Design the 2.0 mm cutter for a turret hole punch. It cuts leather up to 4 mm thick by pressing through it onto a flat copper anvil.

Distances are from the turret centre, along the cutter's axis. The hub's seat is a reamed 7.5 mm hole, open at 13.75 mm. It ends at 8.2 mm in a 118° coned floor, 7.3 mm across, with a 5.1 mm hole in the middle that leads the waste away. The cutting edge must lie at 23.7 mm, within 0.1 mm of the other cutters on the turret.

A full squeeze puts 635 N along the axis, sometimes with no work in place. The cutter must stay put for life, and waste must pass back through it without jamming. Users push on it sideways with a thumb to turn the turret. The number needed is 100,000 a year.

An edge that meets copper under 635 N has to be hard, so I use C45, turned and drilled from bar, hardened to about 50 HRC, ground and blackened.

The shank is 7.515 mm in diameter, 0.015 mm tight in its seat, with a short lead-in. Its coned heel rests on the seat's floor and takes the cutting load, so the press fit only has to hold the tube in. A shoulder level with the hub's rim lets the press push there and not on the edge.

Outside, the tube tapers from 4.0 mm to 2.76 mm. The last millimetre is a bevel down to a 0.05 mm land. Behind the bevel the wall is 0.38 mm, and 635 N on its 2.84 mm² gives 224 MPa. The land itself sees far more in an empty squeeze, until it beds into the copper, so the edge is still to be tested. The bore is 2.0 mm for the first 4 mm, then 2.3 mm, so slugs run free once they are past the cutting length.

The model, in FreeCAD:

```python
"""Punch tube 20."""

from math import radians, tan
import FreeCAD as App
import Part
from FreeCAD import Vector

TIP_R = 23.7
TUBES = [(2.0, 4), (2.5, 4.5), (2.8, 5), (3.2, 5), (4.0, 5.5), (4.8, 6.5)]  # hole cut and root of the taper, clockwise
EDGE_LAND, BEVEL_LENGTH, BEVEL_WALL = 0.05, 1, 0.38
CUTTING_BORE_LENGTH, SLUG_ROOM, LEAD_IN, HEEL_D = 4, 0.3, 0.8, 5.6
HUB_D = 27.5
SEAT_D, TIGHT = 7.5, 0.015  # with the hub's nickel, as tight as H7/r6; any tube fits any seat
SEAT_FLOOR = 8.2
SEAT_REAMED = 0.1
SEAT_POINT = 118
SEAT_CONE = tan(radians(90 - SEAT_POINT / 2))


def tube_outside(cut, root):
    """Heel, lead-in, shank, shoulder, taper and bevel (r, z); z counts from the turret's centre. The heel is a cone that bears on the seat's floor."""
    heel, floor, shank = HEEL_D / 2, SEAT_D / 2 - SEAT_REAMED, (SEAT_D + TIGHT) / 2
    return [(heel, SEAT_FLOOR - (floor - heel) * SEAT_CONE), (floor, SEAT_FLOOR), (shank, SEAT_FLOOR + LEAD_IN), (shank, HUB_D / 2), (root / 2, HUB_D / 2),
            (cut / 2 + BEVEL_WALL, TIP_R - BEVEL_LENGTH), (cut / 2 + EDGE_LAND, TIP_R)]


def make_punch_tube(cut, root):
    """It is pressed in by the shoulder at the root of its taper. Its bore widens behind the edge, so that the slugs run free."""
    relief, step, outside = (cut + SLUG_ROOM) / 2, TIP_R - CUTTING_BORE_LENGTH, tube_outside(cut, root)
    profile = [*outside, (cut / 2, TIP_R), (cut / 2, step), (relief, step), (relief, outside[0][1]), outside[0]]
    face = Part.Face(Part.makePolygon([Vector(r, 0, z) for r, z in profile]))
    return face.revolve(Vector(0, 0, 0), Vector(0, 0, 1), 360)


result = make_punch_tube(*TUBES[0])
Part.show(result)
```
